- Carries a track's pinion drive from the carriage's brackets, in through a slot in the cover.
- Datum: x, y from the pinion's axis, z from the floor.
- Two brackets: faces at x = -299, middles at y = -95 and 260. Each has four M10 screws at ±36 by ±10 about z = 379, and an 8 mm dowel at z = 369.
- Slot: x = -221, free from z = 374 to 404. Cover supports above start at z = 404.
- Rack: x = -71 to -42, top at z = 369. Pinion's hub: 52 mm, with its washer up to z = 390; it backs off 7.5 mm.
- Drive hanger: top at z = 375, 180 mm long. M10 threads at x = -20 and 75, dowels at x = 10, all at y = ±75.
- A 70 x 21 mm cable duct crosses at y = 135, its underside at z = 378. Its two M5 screws are at x = -266 and -161, y = 159.
- Grease tube: its clip has an M4 screw in the arm's far edge, at x = -189, z = 378.
- Tooth force: 5.9 kN along y, 2.3 across, 2.1 vertical. 60 a year.

Any give here opens the mesh, so I use one S355 plate, 40 mm thick, with no weld or joint on the way. It is plasma-cut and milled on both sides; bracket face and hanger seat are cut in one set-up, so they stand square.

It is thinned only where it must be: to 20 mm in the slot, with 5 mm free above and below, and to 24 mm over the rack, 6 mm clear. At the brackets it is 460 mm wide, narrowing to the hanger's 180.

The duct's groove, 71 x 21 mm, cuts right through the thin neck. The remaining 389 mm still carry the vertical and cross forces at 480 N·m / 25,900 mm³ = 19 MPa.

A 70 mm hole leaves the hub 9 mm, enough for backing off. One hanger dowel fits a round hole, the other a slot, so hangers interchange.

The part in CadQuery (millimetres):

```python
"""Carrier arm. One plate from the brackets through the slot to the drive; it is thinned only in the slot and over the rack, and grooved for the cable duct.
Its underside lies on z = 0, which is 359 above the floor; the pinion's axis stands at x = -69.4, y = 470."""

import math
import cadquery as cq

SIDES = (1, -1)  # signs for places that lie on both sides of a middle
CLEAR = {4: 4.5, 5: 5.5, 6: 6.6, 8: 9, 10: 11, 12: 13.5}  # clearance holes, ISO 273 medium
PITCH = {4: 0.7, 5: 0.8, 6: 1, 8: 1.25, 10: 1.5, 12: 1.75, 16: 2, 20: 2.5}  # ISO 261 coarse
TAP_DRILL = {4: 3.3, 5: 4.2, 6: 5, 8: 6.8, 10: 8.5, 12: 10.2, 16: 14, 20: 17.5}
LEAD_IN = 0.5
SLOT_X = 290
CARRIAGE_Y = 730
BRACKET_PITCH = 355
BRACKET_OUT = 398
BRACKET_LEG = 30
BRACKET_Y = [CARRIAGE_Y + k * BRACKET_PITCH for k in (-1, 0, 1)]
BORE_D, BORE_DEEP = 18, 11  # counterbore for M10, DIN 974-1
DOWEL_D = 8
DOWEL_DEEP = 16
DOWEL_PRESS = 7.98
MODULE = 3
TEETH = 28
RACK_STEP = 10
PINION_R = TEETH * RACK_STEP / (2 * math.pi)
RACK_W = 29
RACK_BACK = -140
RACK_LINE = RACK_BACK + RACK_W - MODULE
PINION_X = RACK_LINE + PINION_R
PINION_Y = 470
HANGER_FROM = -35
HANGER_TO = 95
HANGER_L = 180
HANGER_LEG = 30
HANGER_LEG_Y, HANGER_TAP_DEEP = (HANGER_L - HANGER_LEG) / 2, 20
HANGER_SCREWS = [(x, s * HANGER_LEG_Y) for x in (-20, 75) for s in SIDES]
HANGER_DOWELS = [(10, s * HANGER_LEG_Y) for s in SIDES]
DOWEL_SLOT_L, DOWEL_SLOT_W = 10, DOWEL_D + 0.04  # in the arm, in line with the two dowels: the first locates the hanger, the second only clocks it
DOWEL_RELIEF_D, DOWEL_RELIEF_DEEP = 12, 6  # over the slot, above the dowel's end
ARM_T, ARM_TOP, ARM_L, ARM_KNEE, ARM_R, ARM_HOLE = 40, 399, 460, -240, 20, 70
NECK_T, NECK_W, NOSE_T, NOSE_X = 20, 28, 24, -152  # where the arm passes through the slot; where it passes over the rack
ARM_X, ARM_Y, ARM_Z = BRACKET_LEG - BRACKET_OUT, (BRACKET_Y[0] + BRACKET_Y[1]) / 2, ARM_TOP - ARM_T
ROOT_SCREWS, ROOT_DOWEL_Z, ROOT_Z = [(a * 36, b * 10) for a in SIDES for b in SIDES], -10, ARM_TOP - ARM_T / 2  # from the middle of a bracket
ARM_EYES = [(-325, 400), (-325, 705), (-190, 420), (-190, 530)]  # M8: they hold the arm on the mill and take its lifting eyes
TOW_X = PINION_X + HANGER_TO
DUCT_W = 70
DUCT_H = 21
DUCT_Y = 605
DUCT_PLAY = 0.5
DUCT_SCREWS = [(x, DUCT_Y + 24) for x in (-335, -230)]
CLIP_ARM = 11
CLIP_TAP_DEEP = 10
ARM_CLIP_X = -258
ARM_CLIP_Z = ARM_TOP - NECK_T / 2


def holes(places, profile, d, depth):
    """Blind holes that go in against the workplane's normal, turned from (radius, height) points; they end in a drill's 118 degree cone."""
    tip = -depth - d / 2 * math.tan(math.radians(31))
    drill = (
        cq.Workplane("XZ")
        .polyline([(0, 0), *profile, (d / 2, -depth), (0, tip)])
        .close()
        .revolve(360, (0, 0), (0, 1))
        .val()
    )
    return places.eachpoint(lambda loc: drill.moved(loc), True)


def tapped(places, m, depth):
    """Blind threads: the core hole runs three pitches deeper than the thread."""
    core = TAP_DRILL[m]
    return holes(places, [(m / 2, 0), (m / 2, -depth), (core / 2, -depth)], core, depth + 3 * PITCH[m])


ROOT_TAPS = [(bracket_y + y, ROOT_Z + z) for bracket_y in BRACKET_Y[:2] for y, z in ROOT_SCREWS]
ROOT_DOWELS = [(y, ROOT_Z + ROOT_DOWEL_Z) for y in BRACKET_Y[:2]]
ARM_SCREWS, ARM_DOWELS = ([(PINION_X + x, PINION_Y + y) for x, y in spots] for spots in (HANGER_SCREWS, HANGER_DOWELS))

# Wide at the two brackets, as wide as the hanger at the nose, with a hole for the pinion's hub.
near, far = (
    [
        (ARM_X, ARM_Y + s * ARM_L / 2),
        (ARM_KNEE, ARM_Y + s * ARM_L / 2),
        (PINION_X + HANGER_FROM, PINION_Y + s * HANGER_L / 2),
        (TOW_X, PINION_Y + s * HANGER_L / 2),
    ]
    for s in (-1, 1)
)
arm = (
    cq.Workplane("XY")
    .polyline([*near, *far[::-1]])
    .close()
    .extrude(ARM_T)
    .edges("|Z")
    .edges("not (<X or >X)")
    .fillet(ARM_R)
    .edges("|Z and >X")
    .fillet(3)
)

neck = cq.Workplane("XY", origin=(-SLOT_X, ARM_Y, 0)).box(
    NECK_W, ARM_L, ARM_T - NECK_T, centered=(True, True, False)
)
nose = cq.Workplane("XY", origin=(NOSE_X, ARM_Y, 0)).box(
    TOW_X - NOSE_X, ARM_L, ARM_T - NOSE_T, centered=(False, True, False)
)
duct = cq.Workplane("XY", origin=(ARM_X, DUCT_Y, ARM_T - DUCT_H)).box(
    TOW_X - ARM_X, DUCT_W + 2 * DUCT_PLAY, DUCT_H, centered=(False, True, False)
)
arm = arm.cut(neck).cut(nose).cut(duct)

top = cq.Workplane("XY", origin=(0, 0, ARM_T))
arm = arm.copyWorkplane(top).pushPoints([(PINION_X, PINION_Y)]).hole(ARM_HOLE)
arm = arm.copyWorkplane(top).pushPoints(ARM_SCREWS).cboreHole(CLEAR[10], BORE_D, BORE_DEEP)
arm = arm.copyWorkplane(top).pushPoints(ARM_DOWELS[:1]).hole(DOWEL_D)
arm = arm.copyWorkplane(top).pushPoints(ARM_DOWELS[1:]).slot2D(DOWEL_SLOT_L, DOWEL_SLOT_W, 90).cutBlind(-ARM_T)
arm = arm.copyWorkplane(top).pushPoints(ARM_DOWELS[1:]).hole(DOWEL_RELIEF_D, DOWEL_RELIEF_DEEP)
arm = arm.copyWorkplane(top).pushPoints(ARM_EYES).hole(8)

root = cq.Workplane("ZY", origin=(ARM_X, 0, 0))
arm = arm.cut(tapped(root.pushPoints([(z - ARM_Z, y) for y, z in ROOT_TAPS]), 10, HANGER_TAP_DEEP))
dowels = root.pushPoints([(z - ARM_Z, y) for y, z in ROOT_DOWELS])
mouth = [(DOWEL_PRESS / 2 + LEAD_IN, 0), (DOWEL_PRESS / 2, -LEAD_IN)]
arm = arm.cut(holes(dowels, mouth, DOWEL_PRESS, DOWEL_DEEP + 2))

duct_floor = cq.Workplane("XY", origin=(0, 0, ARM_T - DUCT_H))
arm = arm.cut(tapped(duct_floor.pushPoints(DUCT_SCREWS), 5, CLIP_TAP_DEEP))
clip = cq.Workplane("ZX", origin=(ARM_CLIP_X, ARM_Y + ARM_L / 2, ARM_CLIP_Z - CLIP_ARM - ARM_Z))
arm = arm.cut(tapped(clip.pushPoints([(0, 0)]), 4, CLIP_TAP_DEEP))

result = arm
```
